A cylindrical fuse is pushed along its own axis into an insulating holder under transformer oil and must connect at each end with 14.4 A continuous. The contact grips a 22 mm ferrule, 25 mm long, whose axis lies 30 mm behind a flat seat 19 mm wide and 20 mm long with an M6 thread in its middle; the seat faces away from the fuse, and openings beside it lead to both sides of the ferrule. The fuse has a tapered nose and is twisted 90° before it is drawn, the oil reaches about 95 °C, and 1800 contacts are needed a year.

The ferrule can be reached from both sides past the seat, so a U-shaped spring grips it with balanced force and pushes nothing sideways. Phosphor bronze stays springy in hot oil. The clip is laser cut from 0.8 mm strip, formed and silvered against contact resistance.

It is 16 mm wide, with a 6.6 mm hole for the M6 screw. At the base the legs clear the 19 mm seat by 1.3 mm a side. They reach 8 mm past the ferrule's axis, so contact falls on flat spring and not on an edge.

Upright legs, 21.6 mm apart, would open by only 0.2 mm each. The base bends too, over a = 6 mm from the screw's head to each leg, so with L = 30 mm that gives 3EI/(L²(L + 3a)) × 0.2, only about 1 N, which is too light. So the legs lean inward, and stand 19 mm apart at the ferrule's axis. They open by 1.5 mm each and press with about 8 N, and the fuse's nose, 15.5 mm across at its tip, still enters. Their ends are 18.3 mm apart, and are spread by 0.35 mm each to pass over the seat when the clip is fitted. The heating at 14.4 A must be tested. The fuse's nose spreads them, so they need no flare.

CAD program (build123d, mm):

```python
"""Bayonet clip."""

from math import acos, sin, tan
from build123d import *

CLEAR = {4: 4.5, 5: 5.5, 6: 6.6, 8: 9, 10: 11, 12: 13.5, 16: 18, 20: 21}
BAYONET_PAD = 30
FERRULE_D = 22
LEAF_T, LEAF_BITE = 0.8, 0.2
FREE_GAP = 19  # between the free legs at the ferrule's axis; the ferrule opens each by 1.5


def outline(points):
    """A face through (x, y) or (x, y, corner radius)."""
    if sum(a[0] * b[1] - a[1] * b[0] for a, b in zip(points, [*points[1:], points[0]])) < 0:
        points = points[::-1]
    corners = []
    for k, point in enumerate(points):
        here = Vector(*point[:2])
        if len(point) < 3 or not point[2]:
            corners.append([here])
            continue
        a, b = ((Vector(*points[n % len(points)][:2]) - here).normalized() for n in (k - 1, k + 1))
        half, r = acos(a.dot(b)) / 2, point[2]
        corners.append([here + a * (r / tan(half)), here + (a + b).normalized() * (r / sin(half) - r), here + b * (r / tan(half))])
    edges = []
    for corner, following in zip(corners, [*corners[1:], corners[0]]):
        if len(corner) == 3:
            edges.append(Edge.make_three_point_arc(*corner))
        if (following[0] - corner[-1]).length > 1e-6:
            edges.append(Edge.make_line(corner[-1], following[0]))
    return Face(Wire(edges))


def strip(line, t, r):
    """The corners of a strip t thick about a centre line, bent to the inside radius r, or to a point's own."""
    line, bends = [Vector(*p[:2]) for p in line], [p[2] if len(p) > 2 else r for p in line]
    ways = [(b - a).normalized() for a, b in zip(line, line[1:])]
    left, right = [], []
    for point, r, a, b in zip(line, bends, [ways[0], *ways], [*ways, ways[-1]]):
        across, turn = Vector(-a.Y - b.Y, a.X + b.X) * (t / 2 / (1 + a.dot(b))), a.cross(b).Z
        radii = (0, 0) if abs(turn) < 1e-9 else (r, r + t) if turn > 0 else (r + t, r)
        left.append((point.X + across.X, point.Y + across.Y, radii[0]))
        right.append((point.X - across.X, point.Y - across.Y, radii[1]))
    return left + right[::-1]


def drill(plane, places, d, depth):
    """Holes in the piece being built, reaching depth to both sides of the plane."""
    with BuildSketch(plane) as holes:
        with Locations(*places):
            Circle(d / 2)
    extrude(holes.sketch, depth, both=True, mode=Mode.SUBTRACT)


x = FERRULE_D / 2 - LEAF_BITE + LEAF_T / 2
lean = (x - (FREE_GAP + LEAF_T) / 2) / (BAYONET_PAD + LEAF_T / 2)
tip = x - lean * (BAYONET_PAD + 8 + LEAF_T / 2)
with BuildPart() as clip:
    with BuildSketch(Plane.XZ):
        add(outline(strip([(-tip, BAYONET_PAD + 8), (-x, -LEAF_T / 2), (x, -LEAF_T / 2), (tip, BAYONET_PAD + 8)], LEAF_T, 1.6)))
    extrude(amount=8, both=True)
    drill(Plane.XY, [(0, 0)], CLEAR[6], LEAF_T)

result = clip.part
```
